The stem links a toy's knob to its drive. Zero is its top face at rest; heights in mm, down negative.

- Knob: a socket grips the top 12, radius 11.1 at the top and 11.3 at -12. Its floor lies on the stem's top. Two 2.9 screws with 5.5 heads go up from inside, on radius 6.1, through 2 mm.
- Guide: bore radius 11.8 at -33 and 12.55 at -61. Its end face at -61 is the upper stop, against a 90 N pull.
- Cup below: bore radius 13.75 at its floor, -82, which is the lower stop after 18 of travel. Four ribs, 2 wide, reach in to radius 12.4 and must stop rotation.
- Spring: 16.5 outside, 74 long at rest, standing on that floor; 2.9 to 6.3 N.
- Steel strip: 6 x 2, top end at zero, with a 3.2 eye 16 below it. It brings up to 0.76 N m of torque and 6.3 N of pull, and must click in.

100,000 a year.

The stem is a hollow ABS injection moulding with 1.8 mm walls, tapered 1° a side to match its socket and guide and to draw from the mould.

At its foot is a flange of 13.5 mm radius, 3 mm thick. It meets both stops, and four 2.5 mm notches in it run on the cup's ribs. Under a 90 N pull the flange's root sees about 0.5 MPa in shear.

Under the 2 mm top, a boss reaches down to -8, and its slot takes the strip's torque. Four webs beside it end at -8, where the 74 mm spring bears.

A springy catch hangs from the boss and puts a barb in the strip's eye. Its arm is 6.9 mm long to the barb and 1.4 mm thick, and bends 0.6 mm as the strip enters: 1.5 x 1.4 x 0.6 / 6.9² = 2.6% strain, which ABS bears once. An arm of 5 mm would see 5% and could crack. The catch widens toward its root, for stiffness and for the mould's shut-off.

The part in CadQuery (millimetres):

```python
"""Stem."""

from math import radians, tan
import cadquery as cq

WALL, THIN, RIB, ROOT = 2, 1.8, 1.2, 0.5  # walls, ribs and the radius at their roots
DRAFT, LEAST_DRAFT = 1, 0.6
PLAY = 0.25
GAP = 0.1
KEY_W = 2
CROWN_Z = 128.5
NECK_Z = 161.5
STEM_Z = 173.5
SCREW_D = 2.9
KNOB_SCREWS, KNOB_SCREW_R = 2, 6.1  # stem to knob cap, from inside the stem
STEM_R = 11.2
SLEEVE_H, FLANGE_R, FLANGE_H, GUIDES = 16, 13.5, 3, 4  # from the top of the guide's bore to the stem's own flange, the stem is guided over 30
STRIP_W = 6
STRIP_T = 2
STRIP_EDGE = 0.5
EYE_DOWN = 16
SLOT_H, CATCH_T, BARB, BARB_H = 8, 1.4, 0.7, 2.2  # the stem's slot for the strip's top end, and the catch that enters the strip's eye
CATCH_TAPER = 3  # the catch widens toward its root, and the mould shuts off along its sides
FLANGE_Z = CROWN_Z - SLEEVE_H
STEM_H = STEM_Z - FLANGE_Z
BARB_DOWN = EYE_DOWN - BARB_H / 2
CATCH_W = KEY_W + 2 * (BARB_DOWN - SLOT_H) * tan(radians(CATCH_TAPER))


def stem_r(z):
    """The tapered stem's radius at a height above the table under the toy, with the knob up and the stem's top at STEM_Z."""
    return STEM_R + (NECK_Z - z) * tan(radians(DRAFT))


def ribs(count, inner, outer, width, root, tip, start=0):
    """Radial ribs or keys, or the notches that take them, drafted from root to tip."""
    return (
        cq.Workplane("XY", origin=(0, 0, root))
        .polarArray((inner + outer) / 2, start, 360, count)
        .rect(outer - inner, width)
        .extrude(tip - root, taper=LEAST_DRAFT)
    )


top_r, foot_r, bottom, cheek = stem_r(STEM_Z), stem_r(FLANGE_Z), -STEM_H - FLANGE_H, STRIP_T / 2 + GAP

stem = (
    cq.Workplane("XZ")
    .polyline([(0, 0), (top_r, 0), (foot_r, -STEM_H), (FLANGE_R, -STEM_H), (FLANGE_R, bottom),
               (foot_r - THIN, bottom), (top_r - THIN, -WALL), (0, -WALL)])
    .close()
    .revolve(360, (0, 0, 0), (0, 1, 0))
)
stem = stem.faces(">Z").edges().fillet(ROOT)
stem = stem.faces("<Z").edges(cq.selectors.RadiusNthSelector(-1)).fillet(ROOT)
stem = (
    stem.edges("%CIRCLE")
    .filter(lambda e: min(abs(e.radius() - r) for r in (foot_r, top_r - THIN)) < 1e-4)
    .fillet(PLAY)
)

stem = stem.cut(ribs(GUIDES, foot_r + GAP, FLANGE_R + 1, KEY_W + 2 * PLAY, -STEM_H, bottom, 180 / GUIDES))
stem = stem.union(ribs(GUIDES, STRIP_T, top_r - 1, RIB, -WALL, -SLOT_H, 180 / GUIDES))  # the spring bears on these webs

# the slotted boss takes the strip's torque
boss = (
    cq.Workplane("XY", origin=(0, 0, -WALL))
    .placeSketch(cq.Sketch().rect(STRIP_W + 2 * THIN, STRIP_T + 2 * THIN).vertices().fillet(THIN))
    .extrude(WALL - SLOT_H, taper=DRAFT)
)
slot = (
    cq.Workplane("XY", origin=(0, 0, -SLOT_H))
    .placeSketch(cq.Sketch().rect(STRIP_W + 2 * GAP, 2 * cheek).vertices().fillet(STRIP_EDGE))
    .extrude(SLOT_H, taper=-LEAST_DRAFT)
)
stem = stem.union(boss).cut(slot)

stem = (
    stem.faces(">Z")
    .workplane(origin=(0, 0, 0))
    .polarArray(KNOB_SCREW_R, 90, 360, KNOB_SCREWS)
    .hole(SCREW_D + 2 * PLAY, WALL)
)

# the catch keeps the strip from dropping
catch = (
    cq.Workplane("YZ")
    .polyline([(cheek, -SLOT_H), (cheek, -BARB_DOWN), (cheek - BARB, -BARB_DOWN), (cheek - BARB, -BARB_DOWN - ROOT),
               (cheek, -BARB_DOWN - BARB_H), (cheek + CATCH_T - PLAY, -BARB_DOWN - BARB_H), (cheek + CATCH_T, -SLOT_H)])
    .close()
    .extrude(CATCH_W, both=True)
    .intersect(
        cq.Workplane("XY", origin=(0, 0, -SLOT_H))
        .rect(CATCH_W, STRIP_W)
        .extrude(SLOT_H - BARB_DOWN - BARB_H, taper=CATCH_TAPER)
    )
)

result = stem.union(catch)
```
